Behind the louvres in a spraying robot's back cover, a duct must keep mist and run-off away from the electrics and let a fan and two speakers work through the slots. With y rearward from the trunk's axis and z from the floor, the fan panel is 126 mm wide, from z = 450 to 658, and its rear face is at y = 140, with a 5 mm soft foam gasket on it that wants 1.5 mm of squeeze. The units on it fill x ±54, z 478 to 643. The cover's inside is a cone of radius 192.6 mm at z = 473 and 187.5 mm at z = 650, and its slots, 84 mm wide and 6 mm high, are centred from z = 472 to 640. The cover comes off for service, taking the duct along; 200 a year.

One end of the duct is flat and the other follows a cone, and the floor has to drain. That shape suits sintered PA12 at 200 a year, sealed with paint because sintered nylon is porous.

Inside it is 112 mm wide and 177 mm high at the panel, which clears the speakers and fan. The floor falls 5° toward the cover and arrives at the lower edge of the lowest slot, so water that gets in runs out again.

Walls are 2 mm. Round the panel end a flange 7 mm wide gives the gasket a flat track of 126 × 191 mm, the full width of the panel. It stands at y = 143.5, which squeezes the foam by 1.5 mm, so the joint closes whenever the cover goes on. The curved end is cut 0.1 mm short of the cover for a line of adhesive sealant.

CAD program (build123d, mm):

```python
"""Air duct. Bonded into the back shell; it closes on the fan panel's gasket, and parts the slots from the electrics"""

import math
from build123d import *

ABOVE = (0, 0, 1)
AHEAD = (0, -1, 0)
GLUE = 0.1
WALL = 3
FOOT_R, FOOT_Z = 206, 110  # the trunk is upright up to here, then a cone
SHOULDER_R = 184
SHOULDER_Z = 875
WAIST_Z, COLLAR_Z = 447, 832  # seams
AIR_W, AIR_Z, AIR_FALL, AIR_WALL, AIR_FLANGE = 112, (473, 650), 5, 2, 7  # the duct behind the slots; its floor falls to the lowest one
BRACKET_T = 2
GASKET_T = 5
GASKET_SQUEEZE = 1.5
PANEL_Y = 138


def trunk_r(z):
    return FOOT_R - (FOOT_R - SHOULDER_R) * max(z - FOOT_Z, 0) / (SHOULDER_Z - FOOT_Z)


def trunk(inset, low, high):
    return Solid.make_cone(trunk_r(low) - inset, trunk_r(high) - inset, high - low, Plane((0, 0, low), AHEAD, ABOVE))


AIR_Y, AIR_MID, AIR_H = PANEL_Y + BRACKET_T + GASKET_T - GASKET_SQUEEZE, sum(AIR_Z) / 2, AIR_Z[1] - AIR_Z[0]


def air_way(grow):
    low, high = AIR_Z[0] - grow, AIR_Z[1] + grow
    with BuildPart() as way:
        with BuildSketch(Plane.YZ):
            Polygon((AIR_Y, low), (FOOT_R, low - (FOOT_R - AIR_Y) * math.tan(math.radians(AIR_FALL))), (FOOT_R, high), (AIR_Y, high), align=None)
        extrude(amount=AIR_W / 2 + grow, both=True)
    return way.part


with BuildPart() as duct:
    add(air_way(AIR_WALL))
    with Locations((0, AIR_Y + AIR_WALL / 2, AIR_MID)):
        Box(AIR_W + 2 * AIR_FLANGE, AIR_WALL, AIR_H + 2 * AIR_FLANGE)
    add(air_way(0), mode=Mode.SUBTRACT)
    add(trunk(WALL + GLUE, WAIST_Z, COLLAR_Z), mode=Mode.INTERSECT)

result = duct.part
```
